An overhead trolley carries glass sheets along an enclosed track. It has a 20 mm thick body with a reamed 12 mm cross hole for each pair of wheels, and this part joins the two wheels of a pair. Measured from the body's middle, a loose spacer fills 10 to 17 mm on each side, and the inner ring of a ball bearing with 12 mm bore follows from 17 to 27 mm. The wheels turn on the bearings. Each wheel normally carries 650 N, or 1,300 N if the trolley rocks onto two of the four. The track is 68 mm wide inside. Wheels must come off for replacement. With two per trolley, 120 are made a year.

Since the bearings do the turning, the axle can stand still and needs no press fit. I turn it from C45 bar to 11.96 mm, so it slides through body, spacers and bearings by hand.

The worst load, 1,300 N, acts at the bearing's middle, 12 mm outside the body's face. That bends the axle with 93 MPa, which C45 carries easily.

A circlip groove at each end, 27.2 mm from the middle, holds the whole stack. The 1 mm ring bears on the outer wall of its 1.1 mm groove, which leaves 0.3 mm of play a side. Because both ends are alike, the axle can't be fitted the wrong way round, and either wheel comes off by removing one ring. Beyond each groove 1.9 mm of full diameter and a 0.5 mm chamfer back the ring. The total length is 61.4 mm, which clears the track's walls by 3.3 mm a side. Zinc plating protects it.

CAD program (CadQuery, mm):

```python
"""Axle."""

import cadquery as cq

LEAD_IN = 0.5
RUN_PLAY = 0.04  # the axle under the 12 mm bores
SIDE_PLAY = 0.4  # between the bearings and the grooves, both ends together
WHEEL_Y = 15.5
WHEEL_LIP = 1.5
WHEEL_BEARING = (12, 18.4, 32, 10)
AXLE_CLIP = WHEEL_Y + WHEEL_LIP + WHEEL_BEARING[3] + SIDE_PLAY / 2
CIRCLIPS = {12: (11.5, 1, 1.8, 3.3), 16: (15.2, 1, 2.2, 3.7), 20: (19, 1.2, 2.6, 4)}  # DIN 471: groove, thickness, back, lug


def half_section(*points):
    """The section of a round piece, from (diameter, z) corners."""
    return cq.Workplane("XZ").polyline([(d / 2, z) for d, z in points]).close()


def circlip_groove(d, z, way=1):
    """The corners of a DIN 471 groove in a journal, from z onward."""
    floor, wide = CIRCLIPS[d][0], CIRCLIPS[d][1] + 0.1
    return [(d - RUN_PLAY, z), (floor, z), (floor, z + way * wide), (d - RUN_PLAY, z + way * wide)]


d, end = WHEEL_BEARING[0], AXLE_CLIP + 3.5
side = [*circlip_groove(d, AXLE_CLIP), (d - RUN_PLAY, end - LEAD_IN), (d - RUN_PLAY - 2 * LEAD_IN, end), (0, end)]
axle = half_section(*side, *[(a, -z) for a, z in reversed(side)]).revolve(360, (0, 0, 0), (0, 1, 0))

result = axle
```
